This arm carries one motor of a folding four-rotor aircraft. Origin on the hinge axis, x toward the rotor, z above ground, millimetres. 60,000 a year; our moulds have no side slides.
- Hinge: 3 mm pin, retaining ring on z 29.4. From below, a cam's hub enters to z 20.8, 5.3 across, with keys 7.4 across and 1.44 wide; it turns with the arm. A spring on it, 5 across and 6.6 long, presses the arm upward with at most 20 N.
- Motor at x 42.4: foot at z 26, three M1.6 screws on a 9 circle; bell 17.8 across.
- Lamp cap below it: z 18.9, spigot 18.5 across, screws at y ±6.6.
- Five wires run from motor and lamp to body throughout a 101.3° fold toward −y.
- Body stop: +y side, 5.7 to 8.2 from the hinge. Rotor knocks reach 10 N.
- Folded, the next motor's axis is 22 away. The body's side, 10.4 from this motor's axis at z 30, stops the pod there.

Wires must run inside, yet the mould can't form a closed tube. So the arm is a channel open below, 11.8 mm high, with 1.25 mm walls. PC-ABS takes knocks better than plain ABS.

A 10 N knock bends it most beside the stop: 10 × 35 = 350 N mm on about 77 mm³, or 5 MPa. The stop itself pushes back with 61 N on a small patch, so a cross rib stands right behind it. A lengthwise web stiffens the root and holds two bosses for a cover.

At the hinge, a tube with two keyways guides cam and spring. Its roof is 2 mm thick, bears on the retaining ring and runs on the pin with 0.1 mm play. The knuckle round it has a wide window, so the wires can leave at any fold angle.

The motor pod is 21 mm across. That leaves 0.4 mm round the bell and 1 mm to the next pod when folded.

The model, in FreeCAD:

```python
"""Rear left arm."""

import math
import FreeCAD as App
import Part
from FreeCAD import Vector

HINGE_X, HINGE_Y = 25.5, 53
ROTOR_X, ROTOR_Y = 65.5, 67
ARM_L = math.hypot(ROTOR_X - HINGE_X, ROTOR_Y - HINGE_Y)
WALL, DRAFT = 1.2, 1
SHELF = 14
ARM_BOTTOM, ARM_TOP, ARM_WALL = 17.6, 29.4, 1.25
KNUCKLE_R = 6.5
REAR_ARM = [(0, -3.6), (ARM_L, -3.6), (ARM_L, 3.6), (8, 3.6, 6), (2.4, 5.8, 2), (0, 5.9)]
REAR_FLARED = [*REAR_ARM[:2], (ARM_L, 7.4), (ARM_L - 6.2, 7.4), (ARM_L - 12.5, 3.6, 8), *REAR_ARM[3:]]
POD_D, POD_BOTTOM, POD_RIM, POD_BORE, POD_DRAFT, POD_BLEND = 21, 18.9, 32.1, 18.6, 0.7, 1.2
RAMP_FROM = 24.8
RAMP_TO = ARM_L - POD_D / 2
MOTOR_Z = 26
BOSS_D = 3.6
PILOT_D = 1.35
FINE_PILOT = 1.1
RIB = 1
COVE, ROOT_R = 0.6, 0.4  # radii in the mouldings' inside corners: between walls, and at the roots of ribs and bosses
PIN_BORE = 3.1
CAM_HUB = 5.4
KEY_W = 1.5
KEY_R = 3.7
TUBE_D, SPRING_TOP = 7.6, ARM_TOP - 2
COVER_T = 1.2
COVER_SCREWS = (12, 23)
COVER_SCREW_IN = 3
LANE = 2.2
CROSS_RIB = 7.4  # behind the face that meets the open stop
SLEEVE_W = 1.2
POD_FLOOR = MOTOR_Z - WALL
MOTOR_SCREWS = [(4.5 * math.cos(a), 4.5 * math.sin(a)) for a in (0, 2 * math.pi / 3, -2 * math.pi / 3)]  # M1.6 on a 9 mm circle
CAP_SCREW = 6.6
LAMP_Z = POD_BOTTOM + 1.2
LAMP_T = 0.8


def tan(degrees):
    return math.tan(math.radians(degrees))


def outline(corners, z, inset=0.0):
    """The points at height z of anticlockwise corners (x, y, radius), the sides moved in by inset: one for a sharp corner, three for an arc."""
    n, points = len(corners), [Vector(c[0], c[1], z) for c in corners]
    ways = [(points[(i + 1) % n] - points[i]).normalize() for i in range(n)]
    rounds = []
    for i, corner in enumerate(corners):
        a, b = ways[i - 1], ways[i]
        sine = a.cross(b).z
        tip = points[i] + (b - a) * (inset / sine)
        if len(corner) < 3:
            rounds.append([tip])
            continue
        r = max(corner[2] - math.copysign(1, sine) * inset, 0.3)
        half = math.acos(a.dot(b)) / 2
        middle = (b - a).normalize() * (r * (1 / math.cos(half) - 1))
        rounds.append([tip - a * (r * math.tan(half)), tip + middle, tip + b * (r * math.tan(half))])
    return rounds


def flat(rounds):
    """The face within an outline."""
    edges = []
    for here, there in zip(rounds, rounds[1:] + rounds[:1]):
        if len(here) == 3:
            edges.append(Part.Arc(*here).toShape())
        edges.append(Part.makeLine(here[-1], there[0]))
    return Part.Face(Part.Wire(edges))


def box(x0, x1, y0, y1, r=None):
    return [(x, y, r) if r else (x, y) for x, y in ((x0, y0), (x1, y0), (x1, y1), (x0, y1))]


def prism(corners, root, tip, draft=DRAFT, inset=0.0):
    """An outline at height root, drawn to height tip, toward which it narrows by the draft."""
    low = outline(corners, root, inset)
    high = outline(corners, tip, inset + abs(tip - root) * tan(draft))
    faces = [flat(low), flat(high)]
    for i in range(len(low)):
        a, b, c, d = low[i - 1][-1], low[i][0], high[i][0], high[i - 1][-1]
        faces.append(Part.Face(Part.makePolygon([a, b, c, d, a])))
        if len(low[i]) == 3:
            centre = Part.Circle(*low[i]).Center
            start, end = low[i][0] - centre, low[i][2] - centre
            faces.append(Part.makeLine(b, c).revolve(centre, start.cross(end), math.degrees(start.getAngle(end))))
    shell = Part.Shell(faces)
    if shell.Volume < 0:
        shell.reverse()
    return Part.Solid(shell)


def post(at, root, tip, d, draft=DRAFT):
    """A round boss or core pin along z, d across at its tip."""
    base, way, h = Vector(at[0], at[1], root), Vector(0, 0, math.copysign(1, tip - root)), abs(tip - root)
    if draft:
        return Part.makeCone(d / 2 + h * tan(draft), d / 2, h, base, way)
    return Part.makeCylinder(d / 2, h, base, way)


def rib(x0, x1, y0, y1, root, tip, draft=0.5, r=None):
    """A rib with these sizes at its tip; r rounds its ends."""
    grow = abs(tip - root) * tan(draft)
    solid = prism(box(x0 - grow, x1 + grow, y0 - grow, y1 + grow), root, tip, draft)
    return solid.makeFillet(r, [e for e in solid.Edges if upright(e)]) if r else solid


def pilot(at, mouth, depth, d=PILOT_D):
    """The cored hole for a thread-forming screw; depth counts upward."""
    return post(at, mouth, mouth + depth, d - abs(depth) * tan(0.5), 0.5)


def funnel(at, mouth, depth, d):
    """The 45 degree lead-in of a bore; depth counts upward."""
    return post(at, mouth, mouth + depth, d, 45)


def upright(edge):
    return abs(edge.Vertexes[0].Z - edge.Vertexes[-1].Z) > 0.9 * edge.Length


def coved(core, z, r=COVE):
    """A core whose edges at this height are rounded, for the inside corners that it forms."""
    return core.makeFillet(r, [e for e in core.Edges if abs(e.CenterOfMass.z - z) < 0.01])


def joints(whole, pieces):
    """The edges where the pieces of a union meet, which none of them had before."""
    old = Part.Compound([e for piece in pieces for e in piece.Edges if not e.Degenerated])
    found = []
    for e in whole.Edges:
        if e.Degenerated:
            continue
        middle = e.valueAt((e.FirstParameter + e.LastParameter) / 2)
        if Part.Vertex(middle).distToShape(old)[0] > 1e-3:
            found.append(e)
    return found


def cover_screws(plan):
    return [(x, plan[0][1] + COVER_SCREW_IN) for x in COVER_SCREWS]


def wire_lane(plan):
    return plan[0][1] + COVER_SCREW_IN + LANE


def knuckle_window():
    """Where the wires leave the knuckle, over the whole fold."""
    ceiling = ARM_TOP - WALL
    window = prism([(-0.2, 0), (-0.2, 9), (-9, 9), (-9, -8), (-6, -6.4)], ARM_BOTTOM, ceiling, 2.5)
    return window.common(post((0, 0), ARM_BOTTOM, ceiling, 2 * KNUCKLE_R, 3))


def arm_room(plan):
    """What is cored out of an arm from below."""
    room = prism(plan, ARM_BOTTOM, ARM_TOP - WALL, inset=ARM_WALL)
    room = room.cut(post((ARM_L, 0), POD_FLOOR, POD_RIM, POD_D, 0.5))
    room = room.fuse(post((0, 0), ARM_BOTTOM, ARM_TOP - WALL, 2 * (KNUCKLE_R - WALL))).removeSplitter()
    room = room.makeFillet(COVE, [e for e in room.Edges if min(v.Z for v in e.Vertexes) > POD_FLOOR - 0.1 and e.CenterOfMass.z > MOTOR_Z])
    return room.fuse(coved(post((ARM_L, 0), POD_BOTTOM, POD_FLOOR, POD_BORE, POD_DRAFT), POD_FLOOR)).removeSplitter()


def under_arm():
    """What lies below an arm, whose underside rises to the pod's cap."""
    line = [(ARM_L + 40, POD_BOTTOM), (RAMP_TO, POD_BOTTOM), (RAMP_FROM, ARM_BOTTOM), (-40, ARM_BOTTOM), (-40, SHELF), (ARM_L + 40, SHELF)]
    points = [Vector(x, -40, z) for x, z in line]
    return Part.Face(Part.makePolygon(points + points[:1])).extrude(Vector(0, 80, 0))


def cap_pilots():
    return [pilot((ARM_L, y), LAMP_Z + LAMP_T, MOTOR_Z - LAMP_Z - LAMP_T) for y in (CAP_SCREW, -CAP_SCREW)]


def web_face(plan):
    return wire_lane(plan) - SLEEVE_W / 2 - 0.06


def arm_spine(plan):
    """Web and screw bosses in one: it stiffens the root against the stop, and carries the wire sleeve and the cover."""
    (x, y), web = cover_screws(plan)[-1], web_face(plan)
    spine = rib(KEY_R + 0.5, x + web - y, plan[0][1] + 0.6, web, ARM_TOP - WALL + 0.3, ARM_BOTTOM + COVER_T)
    corner = max([e for e in spine.Edges if upright(e)], key=lambda e: e.CenterOfMass.x + e.CenterOfMass.y)
    return spine.makeFillet(web - y, [corner])


def spine_cores(plan):
    """The pockets that leave a web, two bosses and a cross rib of the spine."""
    (first, second), wall, web, ceiling = COVER_SCREWS, plan[0][1] + ARM_WALL + 0.1, web_face(plan), ARM_TOP - WALL
    pockets = [(KEY_R + 1.6, CROSS_RIB, web - 1.8), (CROSS_RIB + RIB, first - 1.4, web - 1.8), (first + 1.4, second - 1.4, web - RIB)]
    return [coved(prism(box(x0, x1, wall, y, ROOT_R + 0.15), ARM_BOTTOM, ceiling, 0.5), ceiling, ROOT_R) for x0, x1, y in pockets]


plan = REAR_ARM
skin = REAR_FLARED

pod, ceiling, pod_radius = (ARM_L, 0), ARM_TOP - WALL, lambda z: POD_D / 2 - (z - POD_BOTTOM) * tan(POD_DRAFT)
arm = prism(skin, ARM_BOTTOM, ARM_TOP)
arm = arm.makeFillet(0.7, [e for e in arm.Edges if abs(e.CenterOfMass.z - ARM_TOP) < 0.01 and e.BoundBox.XLength > 0.1])
cup = coved(post(pod, ARM_BOTTOM - 1, POD_RIM, 2 * pod_radius(POD_RIM), POD_DRAFT), POD_RIM, 0.4)
part = arm.fuse(cup).removeSplitter()
part = part.makeFillet(POD_BLEND, [e for e in joints(part, [arm, cup]) if e.BoundBox.ZMax > POD_BOTTOM])
part = part.fuse(post((0, 0), ARM_BOTTOM, ARM_TOP, 2 * KNUCKLE_R - 2 * (ARM_TOP - ARM_BOTTOM) * tan(DRAFT))).removeSplitter()
part = part.cut([coved(post(pod, POD_RIM, MOTOR_Z, POD_BORE, POD_DRAFT), MOTOR_Z), arm_room(plan), knuckle_window(), under_arm()]).removeSplitter()

# Spring tube with the cam's keyways, bosses and the motor's holes
tube = post((0, 0), ceiling + 0.3, ARM_BOTTOM, TUBE_D - 0.1, 0.5)
keyways = rib(-KEY_R - 1.2, KEY_R + 1.2, -KEY_W / 2 - 1.1, KEY_W / 2 + 1.1, ceiling + 0.3, ARM_BOTTOM, r=1)
tie = rib(TUBE_D / 2 - 1, KNUCKLE_R - 0.7, -1.1, 1.1, ceiling + 0.3, ARM_BOTTOM)  # from the tube to the knuckle's wall
tie = tie.rotated(Vector(0, 0, 0), Vector(0, 0, 1), -25)
inner = [tube, keyways, tie, arm_spine(plan)]
hollow = part
part = hollow.fuse(inner).removeSplitter()
part = part.makeFillet(ROOT_R, [e for e in joints(part, [hollow, *inner]) if ARM_BOTTOM + 2 < e.CenterOfMass.z < ceiling + 0.1])
part = part.cut(spine_cores(plan)).removeSplitter()
part = part.cut([post((0, 0), ARM_BOTTOM, SPRING_TOP, CAM_HUB + 0.02, 0.5), post((0, 0), SPRING_TOP, ARM_TOP, PIN_BORE, 0)]).removeSplitter()
part = part.cut([funnel((0, 0), ARM_BOTTOM, 0.3, CAM_HUB + 0.1), funnel((0, 0), SPRING_TOP, 0.2, PIN_BORE)]).removeSplitter()
part = part.cut(prism(box(-KEY_R - 0.2, KEY_R + 0.2, -KEY_W / 2 - 0.06, KEY_W / 2 + 0.06), ARM_BOTTOM, SPRING_TOP, 0.5)).removeSplitter()
part = part.cut([pilot(at, ARM_BOTTOM + COVER_T, 5, FINE_PILOT) for at in cover_screws(plan)]).removeSplitter()
for side in (1, -1):
    part = part.fuse(post((ARM_L, side * CAP_SCREW), POD_FLOOR, LAMP_Z + LAMP_T, BOSS_D - 0.2)).removeSplitter()
    part = part.fuse(rib(ARM_L - 1.1, ARM_L + 1.1, *sorted((side * CAP_SCREW, side * (POD_BORE / 2 + 0.3))), POD_FLOOR, LAMP_Z + LAMP_T)).removeSplitter()
part = part.cut(cap_pilots()).removeSplitter()
holes = [post(pod, POD_FLOOR, MOTOR_Z, 2 * 2.4, 0)]
holes += [post((ARM_L + x, y), POD_FLOOR, MOTOR_Z, 2 * 0.9, 0) for x, y in MOTOR_SCREWS]
holes.append(prism(box(ARM_L - 6.6 - 2, ARM_L - 6.6 + 2, -2, 2, 0.8), POD_FLOOR, MOTOR_Z, 0))
part = part.cut(holes).removeSplitter()

result = part.mirror(Vector(0, 0, 0), Vector(0, 1, 0))
Part.show(result)
```
